The grilling surface of a two-person table grill: it lies loose over the heater and is lifted off for washing. Datum: centre of its lower edge plane, z up.

It rests on two rails, 1.5 mm thick and 8 mm high, with their tops at z = 11.7. They run at y = ±30.5 to x = ±97.5, then splay at 45° to (±115.5, ±48.5), and must stop the plate sliding. The heater, a 6.5 mm tube, fills the space from z = 0.25 to 6.75 within 207 × 55 mm. Fingers and draughts should be kept from it at the sides.

Provide at least 180 cm² of grill surface, with fat held on it. The shelf below measures 241 × 106 mm with 8 mm corners, and the two should line up. Height may reach z = 35. Someone may press 20 N anywhere on the surface. It runs at about 240 °C, and the whole grill must stay light, so aim for 0.3 kg. Volume: 150,000 a year.

Even heat at 0.3 kg rules out iron: about 90 cm³ of metal would weigh 0.65 kg. Aluminium A380 gives 0.25 kg, and die-casting forms ribs, border and skirt in one shot. A non-stick coating follows, and has to stay whole because the alloy contains copper.

The skirt comes down to z = 0, just below the tube, and hides it. It matches the shelf's 241 × 106 mm. Inside, its corners close round the rail ends and hold the plate sideways.

The floor's underside lies at 11.7 mm, on the rails, 5 mm above the tube. A border 6 mm wide stands 5 mm above the floor and keeps the fat in, leaving 200 cm².

Twenty ribs cross the floor, arched towards the middle. Grooves 3 mm deep underneath keep them from becoming thick lumps in a 1.8 mm wall. The skirt has 1.2° of draft outside and 2.5° inside.

The model, in build123d:

```python
"""Grill plate."""

from math import radians, tan
from build123d import *

LENGTH, DEPTH, CORNER = 241, 106, 8
PLATE_Z = 124.5
HEIGHT = 143
PLATE_H, SKIRT_DRAFT, BORDER_W, BORDER_R, WELL_H, WELL_CORNER, WELL_TAPER = HEIGHT - PLATE_Z, 1.2, 6, 1.5, 5, 5, 25
RIBS, RIB_PITCH, RIB_L, RIB_W, RIB_H, RIB_TAPER, RIB_CROWN = 20, 10.4, 72, 6.8, 4.2, 24, 1.6
PLATE_WALL, SKIRT_T, CORE_DRAFT, GROOVE_H, CAST_R = 1.8, 1.6, 2.5, 3, 0.8


def outline(inset):
    """The body's plan, so far inside its edge."""
    with BuildSketch(mode=Mode.PRIVATE) as plan:
        RectangleRounded(LENGTH - 2 * inset, DEPTH - 2 * inset, CORNER - inset)
    return plan.sketch


def level(part, z):
    """The edges that lie flat at a height."""
    return part.edges().filter_by(lambda e: all(abs((e @ u).Z - z) < 1e-4 for u in (0, 0.4, 1)))


def grill_rib(crown):
    with BuildPart() as rib:
        with BuildSketch():
            RectangleRounded(RIB_W, RIB_L, 3)
        extrude(amount=RIB_H + crown + 0.2, taper=RIB_TAPER)
        with BuildSketch(Plane.YZ):
            with BuildLine():
                arch = ThreePointArc((-RIB_L / 2, RIB_H), (0, RIB_H + crown), (RIB_L / 2, RIB_H))
                Polyline(arch @ 0, (-RIB_L / 2, 0), (RIB_L / 2, 0), arch @ 1)
            make_face()
        extrude(amount=RIB_W, both=True, mode=Mode.INTERSECT)
        fillet(rib.faces().sort_by(Axis.Z)[-1].edges(), 0.6)
    return rib.part


floor, under = PLATE_H - WELL_H, PLATE_H - WELL_H - PLATE_WALL
shift = 2 * PLATE_WALL * tan(radians(45 - WELL_TAPER / 2))  # keeps the wall even along the slopes
places = [(k - (RIBS - 1) / 2) * RIB_PITCH for k in range(RIBS)]
ribs = [Pos(x, 0, floor) * grill_rib(RIB_CROWN * (1 - (2 * x / RIBS / RIB_PITCH) ** 2)) for x in places]
with BuildPart() as plate:
    extrude(outline(0), PLATE_H, taper=SKIRT_DRAFT)  # the skirt has draft
    with BuildSketch(Plane.XY.offset(PLATE_H)):
        RectangleRounded(LENGTH - 2 * BORDER_W, DEPTH - 2 * BORDER_W, WELL_CORNER)
    extrude(amount=-WELL_H, taper=WELL_TAPER, mode=Mode.SUBTRACT)
    fillet(level(plate, PLATE_H), BORDER_R)
    add(ribs)
    fillet(level(plate, floor), CAST_R)
    with BuildPart(mode=Mode.SUBTRACT) as room:  # the skirt's hollow, up into border and ribs
        extrude(outline(SKIRT_T), under + WELL_H, taper=CORE_DRAFT)
        with BuildSketch(Plane.XY.offset(under + WELL_H)):
            RectangleRounded(LENGTH - 2 * BORDER_W + shift, DEPTH - 2 * BORDER_W + shift, WELL_CORNER + shift / 2)
        extrude(amount=-WELL_H, taper=WELL_TAPER, mode=Mode.SUBTRACT)
        with BuildSketch(Plane.XY.offset(under)):
            with GridLocations(RIB_PITCH, 0, RIBS, 1):
                SlotOverall(RIB_L - shift, RIB_W - shift, rotation=90)
        extrude(amount=GROOVE_H, taper=RIB_TAPER)
        fillet(level(room, under) + level(room, under + GROOVE_H) + level(room, under + WELL_H), CAST_R)

result = plate.part
```
